A floor robot's front rests on a small swivelling caster, and this part joins its roller to its steel stem. With the vertical swivel axis and the floor as datums, the roller is 22 mm in diameter and 14 mm wide. It turns on a 2 mm pin, 20 mm long, at height 11 and 6 mm behind the axis. The 4 mm stem has a knurl to be pressed into this part, with a head below it at height 24. All this swivels freely through 360° in a round socket of 40.4 mm diameter, whose ceiling at height 29 carries the thrust. The load is 5 N, and for a moment the robot's whole 22 N when it is set down nose first. Hair and grit are everywhere. 100,000 are needed a year.

The fork rubs on the socket's ceiling and grips two pressed steel parts, so I mould it in PA6, which is tough and slides well.

A disc 38.8 across, from z 24 to 27, forms its body. It leaves about 0.8 to the socket's wall, which keeps most hair away from the stem. A hub only 8 across rises from it to z 29 and carries the thrust close to the axis, where it brakes the swivel least. The stem's bore is 3.91, so the knurl bites.

Two cheeks hang from the disc, 14.5 apart at the pin, which gives the roller about 0.25 each side. They are 2.8 thick: the full 22 N puts 11/(2 × 2.8) = 2 MPa on each pin hole. They taper from 30 long at the disc to a round end of 3.6 radius at the pin, and their corners stay inside the disc's circle as the caster turns.

The model, in build123d:

```python
"""Caster fork."""

import math
from build123d import *

SIDES = (1, -1)  # right, left
CUT, KEEP = Mode.SUBTRACT, Mode.INTERSECT


def polar(radius, angle, centre=(0, 0)):
    return centre[0] + radius * math.cos(math.radians(angle)), centre[1] + radius * math.sin(math.radians(angle))


def heading(a, b):
    return math.degrees(math.atan2(b[1] - a[1], b[0] - a[0]))


PIN = 2
TRAIL = 6
CASTER_D = 22
CASTER_W = 14
SOCKET_D = 42
SOCKET_Z = 29
STEM_D = 4


def outline(*corners):
    """A polygon; a third number rounds that corner."""
    with BuildSketch() as sketch:
        Polygon(*[corner[:2] for corner in corners], align=None)
        for x, y, radius in [corner for corner in corners if len(corner) > 2 and corner[2]]:
            fillet(sketch.vertices().sort_by_distance((x, y, 0))[0], radius)
    return sketch.sketch


def rect(x0, x1, y0, y1, radius=0):
    (x0, x1), (y0, y1) = sorted((x0, x1)), sorted((y0, y1))
    return outline((x0, y0, radius), (x1, y0, radius), (x1, y1, radius), (x0, y1, radius))


def disc(at, diameter):
    with BuildSketch() as sketch:
        with Locations(at):
            Circle(diameter / 2)
    return sketch.sketch


def band(*circles):
    """The outline of a band drawn tight round circles (centre, radius), given anticlockwise."""
    pairs = list(zip(circles, circles[1:] + circles[:1]))
    normals = [heading(a, b) - math.degrees(math.acos((r - s) / math.dist(a, b))) for (a, r), (b, s) in pairs]
    with BuildSketch() as sketch:
        with BuildLine():
            for ((a, r), (b, s)), before, after in zip(pairs, normals[-1:] + normals, normals):
                ThreePointArc(polar(r, before, a), polar(r, before + (after - before) % 360 / 2, a), polar(r, after, a))
                Line(polar(r, after, a), polar(s, after, b))
        make_face()
    return sketch.sketch


def prism(sketch, z0, z1, draft=0, mode=Mode.ADD):
    """Extrudes a sketch from z0 up or down to z1; it narrows by the draft as it goes."""
    solid = extrude(sketch, abs(z1 - z0), dir=(0, 0, 1), taper=draft, mode=Mode.PRIVATE)
    add(Pos(0, 0, z0) * (solid if z1 > z0 else solid.mirror(Plane.XY)), mode=mode)


def along_x(sketch, x0, x1, mode=Mode.ADD):
    """Extrudes a sketch in (y, z)."""
    add(extrude(Plane.YZ.offset(x0) * sketch, x1 - x0, dir=(1, 0, 0), mode=Mode.PRIVATE), mode=mode)


def spin(*corners, mode=Mode.ADD):
    """Revolves an outline in (r, z) about z."""
    add(revolve(Plane.XZ * outline(*corners), Axis.Z, mode=Mode.PRIVATE), mode=mode)


def holes(points, diameter, z0, z1, lead=0, draft=0):
    """Holes from z0 to z1, of that diameter halfway, with a lead-in chamfer at z0."""
    wide, narrow = (diameter / 2 + side * abs(z1 - z0) / 2 * math.tan(math.radians(draft)) for side in SIDES)
    mouth = [(wide + lead, z0), (wide, z0 + math.copysign(lead, z1 - z0))] if lead else [(wide, z0)]
    with Locations(*points):
        spin((0, z0), *mouth, (narrow, z1), (0, z1), mode=CUT)


CENTRE = [(0, 0)]
KNURL_BITE = 0.09
FORK_Z = 24

axle, inner = (-TRAIL, CASTER_D / 2), CASTER_W / 2 + 0.3
with BuildPart() as part:
    spin((0, FORK_Z), (SOCKET_D / 2 - 1.6, FORK_Z), (SOCKET_D / 2 - 1.6, FORK_Z + 3), (4.1, FORK_Z + 3), (4, SOCKET_Z), (0, SOCKET_Z))
    for side in SIDES:
        with BuildPart(mode=Mode.PRIVATE) as cheek:
            along_x(band((axle, 3.6), ((14, FORK_Z + 0.5), 1), ((-14, FORK_Z + 0.5), 1)), side * (inner - 1), side * (inner + 4))
            prism(rect(side * (inner - 0.15), side * (inner + 2.9), -20, 20), FORK_Z + 1, 5, 0.5, KEEP)
        add(cheek.part)
    along_x(disc(axle, PIN), -15, 15, CUT)
    holes(CENTRE, STEM_D - KNURL_BITE, FORK_Z, SOCKET_Z, 0.3)

result = part.part
```
